The drive-end bracket of a 200 W servo motor holds the front bearing and bolts the motor to a machine; 30,000 are needed a year. Stations run from the mounting face into the motor. The machine takes a 60 mm square flange, a pilot 50 h7 and 3 high, a boss round the shaft, 27 across, that stands 0.5 mm beyond the pilot, and four M5 screws on a 70 mm circle at the corners, driven from behind. A shaft of 14, then 15 mm passes through. Its 32 × 9 bearing slides, lies from 0.5 to 9.5 and brings 295 N radially; a wave washer in front of it needs 1.2 mm. At 12 comes the stator stack, 59.6 square with grooved corners, with a bore of 57, 1.5 deep, and four M3 bolts at (±17, ±26.5) reaching forward to station 6. Hot potted coil ends form a ring 37.4 to 54.7 across down to 7.65, tapering 2.5° a side; inside it the winding stops at 10.

The bracket must locate bearing, stack and machine on one axis, and draw heat from the coil ends. At this volume A380 is die-cast, then turned on both sides for pilot, seat and spigot.

The flange is 6 mm thick. Behind it each corner is grooved at 5 mm radius, so an M5 head and key pass; the 0.6 mm fillet at the groove's root just reaches the head's rim. The seat's floor lies at −0.7, which leaves the washer its 1.2 mm. The seat's wall is 2.2 mm thick; at 295 N the bearing presses on it with only 295 / (32 × 9) = 1 MPa.

Round the seat eight ribs reach up to 7.5 and the outer wall leans 2.5°, both following the potted ring at about 0.15 mm, so that a thin bedding film carries the heat. Between the ribs the floor is cored down to station 2, which saves metal and avoids thick sections. The M3 threads are 7.5 deep and blind: the bolts engage over 6 mm, twice their diameter, and the mounting face stays whole.

CAD program (CadQuery, mm):

```python
"""Front bracket."""

import math
import cadquery as cq

FLANGE, FLANGE_T, FLANGE_CORNER_D = 60, 6, 81
PILOT_D, PILOT_H = 49.99, 3
BOSS_D, BOSS_H, SHAFT_HOLE_D = 27, 0.5, 16.5
MOUNT_PCD, MOUNT_D = 70, 5.5
BODY, RELIEF_AT, RELIEF_R, EDGE_R = 59.6, 20, 5, 1.5
FRONT_L = 12
DRAFT, CORE_DRAFT, CAST_R, STOCK, LEAD_IN = 1, 2.5, 0.6, 0.5, 0.3
BOLT_AT = (17, 26.5)
BOLT_TAP_L = 7.5
PITCH = {2: 0.4, 2.5: 0.45, 3: 0.5}
SPIGOT_D, SPIGOT_H, SPIGOT_PLAY, CAVITY_D = 57, 1.3, 0.06, 55
FRONT_BEARING = (15, 32, 9)
FRONT_BEARING_X = 0.5
SEAT_PLAY = 0.01
WAVE_ROOM = 1.2
FRONT_HUB_D, FRONT_HUB_X, RIBS, FRONT_RIB_W, FRONT_RIB_X, FRONT_POCKET_X = 36.4, 9.5, 8, 2, 7.5, 2


def polar(r, angle):
    return r * math.cos(math.radians(angle)), r * math.sin(math.radians(angle))


def turned(corner, angle):
    """A corner (x, y) or (x, y, radius), turned about the origin."""
    c, s = polar(1, angle)
    return (corner[0] * c - corner[1] * s, corner[0] * s + corner[1] * c, *corner[2:])


def lean(length, angle=DRAFT):
    return length * math.tan(math.radians(angle))


def four(x, y):
    return [(x, y), (-x, y), (-x, -y), (x, -y)]


def outline(corners):
    """A closed sketch through corners (x, y), rounded where they are (x, y, radius)."""
    sketch = cq.Sketch().polygon([c[:2] for c in corners + corners[:1]])
    for radius in sorted({c[2] for c in corners if len(c) == 3}):
        spots = [c[:2] for c in corners if c[2:] == (radius,)]
        sketch.reset().vertices().filter(
            lambda v: any(math.dist(v.toTuple()[:2], spot) < 0.001 for spot in spots)
        ).fillet(radius)
    return sketch.reset()


def round_piece(corners):
    """A round piece about Z, from its half section's (radius, z) corners."""
    return cq.Workplane("XZ").placeSketch(outline(corners)).revolve(360, (0, 0, 0), (0, 1, 0))


def body_corners(size):
    """The square with relieved corners, size across its flats."""
    half, relief = size / 2, RELIEF_AT + (size - BODY) / 2
    quarter = [(half, relief, EDGE_R), (relief, relief, RELIEF_R), (relief, half, EDGE_R)]
    return [turned(c, angle) for angle in (0, 90, 180, 270) for c in quarter]


def drafted_body(size, z, length):
    """The body's section, standing on z and leaning in by the draft."""
    return cq.Workplane("XY", origin=(0, 0, z)).placeSketch(outline(body_corners(size))).extrude(length, taper=DRAFT)


def drilled_depth(d, thread_l):
    """A blind tapped hole is drilled two pitches past its thread."""
    return thread_l + 2 * PITCH[d]


def tapped_hole(d, thread_l, face):
    """A blind tapped hole that goes down from the face at z, with its drill's point."""
    core, floor = (d - PITCH[d]) / 2, face - drilled_depth(d, thread_l)
    return round_piece([(0, face), (0, floor - lean(core, 20)), (core, floor), (core, face - thread_l), (d / 2, face - thread_l), (d / 2, face)])


BOLTS = four(*BOLT_AT)
MOUNT_HOLES = [polar(MOUNT_PCD / 2, angle) for angle in (45, 135, 225, 315)]
SPIGOT_R, CAVITY_R = (SPIGOT_D - SPIGOT_PLAY) / 2, CAVITY_D / 2
FRONT_SEAT_R = (FRONT_BEARING[1] + SEAT_PLAY) / 2
FRONT_FLOOR_X = FRONT_BEARING_X - WAVE_ROOM
FRONT_PARTING = -STOCK


def pocket_section(inset):
    """The pocket's section between two ribs, with its walls set in from the mouth's."""
    inner, outer, half_rib = FRONT_HUB_D / 2 + 0.8 + inset, CAVITY_R - 1 - inset, FRONT_RIB_W / 2 + inset
    (xi, yi), (xo, yo) = [turned((math.sqrt(r**2 - half_rib**2), -half_rib), 180 / RIBS) for r in (inner, outer)]
    return (
        cq.Sketch()
        .segment((xi, -yi), (xo, -yo))
        .arc((xo, -yo), (outer, 0), (xo, yo))
        .segment((xo, yo), (xi, yi))
        .arc((xi, yi), (inner, 0), (xi, -yi))
        .assemble()
        .reset()
        .vertices()
        .fillet(1.6 - inset)
        .reset()
    )


def front_pocket():
    """What is cored out between two ribs of the front bracket."""
    depth = FRONT_RIB_X - FRONT_POCKET_X
    floor, mouth = pocket_section(lean(depth, CORE_DRAFT)), pocket_section(0)
    return (
        cq.Workplane("XY", origin=(0, 0, FRONT_POCKET_X))
        .placeSketch(floor, mouth.moved(cq.Location(cq.Vector(0, 0, depth))))
        .loft(ruled=True)
        .faces("<Z")
        .edges()
        .fillet(1)
    )


def front_casting():
    """The front bracket as it leaves the die, with stock on its fitting faces."""
    size = FLANGE + 2 * lean(STOCK)
    front, tip, hub = -PILOT_H - BOSS_H - STOCK, FRONT_L + SPIGOT_H, FRONT_HUB_D / 2
    flange = (
        cq.Sketch()
        .rect(size, size)
        .circle(FLANGE_CORNER_D / 2, mode="i")
        .reset()
        .vertices()
        .fillet(EDGE_R)
        .reset()
    )
    casting = (
        cq.Workplane("XY", origin=(0, 0, FRONT_PARTING))
        .placeSketch(flange)
        .extrude(FLANGE_T + STOCK, taper=DRAFT)
        .union(drafted_body(FLANGE - 2 * lean(FLANGE_T), FLANGE_T, FRONT_L - FLANGE_T + STOCK))
    )
    # The backs of the flange's corners are rounded at their rims, and blend into the reliefs
    casting = casting.faces("|Z").filter(lambda f: abs(f.Center().z - FLANGE_T) < 0.001).edges().fillet(CAST_R)
    # Pilot with its boss, and the spigot for the stack
    casting = casting.union(
        round_piece([(0, front), (BOSS_D / 2 - 0.1, front), (BOSS_D / 2, -PILOT_H), (PILOT_D / 2 + STOCK - 0.1, -PILOT_H),
                     (PILOT_D / 2 + STOCK, FRONT_PARTING, CAST_R), (PILOT_D / 2 + 2, FRONT_PARTING), (PILOT_D / 2 + 2, 0), (0, 0)])
    )
    casting = casting.union(
        round_piece([(0, FRONT_L + STOCK), (SPIGOT_R + STOCK, FRONT_L + STOCK), (SPIGOT_R + STOCK - 0.1, tip), (0, tip)])
    )
    # Room for the coil ends, and the cored bearing seat
    seat, hole = FRONT_SEAT_R - STOCK, SHAFT_HOLE_D / 2 - STOCK
    casting = casting.cut(
        round_piece([(0, front), (hole, front), (hole - 0.2, FRONT_PARTING), (hole - 0.15, FRONT_FLOOR_X + STOCK),
                     (seat - 0.25, FRONT_FLOOR_X + STOCK, 0.8), (seat + 0.2, FRONT_HUB_X), (hub, FRONT_HUB_X, 0.8),
                     (hub + 0.1, FRONT_RIB_X, 0.6), (CAVITY_R - lean(tip - FRONT_RIB_X, CORE_DRAFT), FRONT_RIB_X, 0.6), (CAVITY_R, tip), (0, tip)])
    )
    pocket = front_pocket()
    for i in range(RIBS):
        casting = casting.cut(pocket.rotate((0, 0, 0), (0, 0, 1), i * 360 / RIBS))
    return casting


far, front, tip, hole = FLANGE_CORNER_D, -PILOT_H - BOSS_H, FRONT_L + SPIGOT_H, SHAFT_HOLE_D / 2
bracket = front_casting()
# Mounting face, pilot and boss
bracket = bracket.cut(
    round_piece([(far, 0), (PILOT_D / 2, 0), (PILOT_D / 2, LEAD_IN - PILOT_H), (PILOT_D / 2 - LEAD_IN - BOSS_H, front),
                 (0, front), (0, front - 1), (far, front - 1)])
)
# Face and spigot for the stack
bracket = bracket.cut(
    round_piece([(far, FRONT_L), (far, tip), (SPIGOT_R - LEAD_IN, tip), (SPIGOT_R, tip - LEAD_IN), (SPIGOT_R, FRONT_L)])
)
# Seat 32 H6 for the 6002, and the shaft's hole
bracket = bracket.cut(
    round_piece([(0, front), (hole, front), (hole, FRONT_FLOOR_X), (FRONT_SEAT_R, FRONT_FLOOR_X), (FRONT_SEAT_R, FRONT_HUB_X - STOCK),
                 (FRONT_SEAT_R + STOCK, FRONT_HUB_X), (0, FRONT_HUB_X)])
)
bracket = bracket.cut(cq.Workplane("XY").pushPoints(MOUNT_HOLES).circle(MOUNT_D / 2).extrude(FRONT_L, both=True))
bolt_hole = tapped_hole(3, BOLT_TAP_L, FRONT_L)
for x, y in BOLTS:
    bracket = bracket.cut(bolt_hole.translate((x, y, 0)))

result = bracket
```
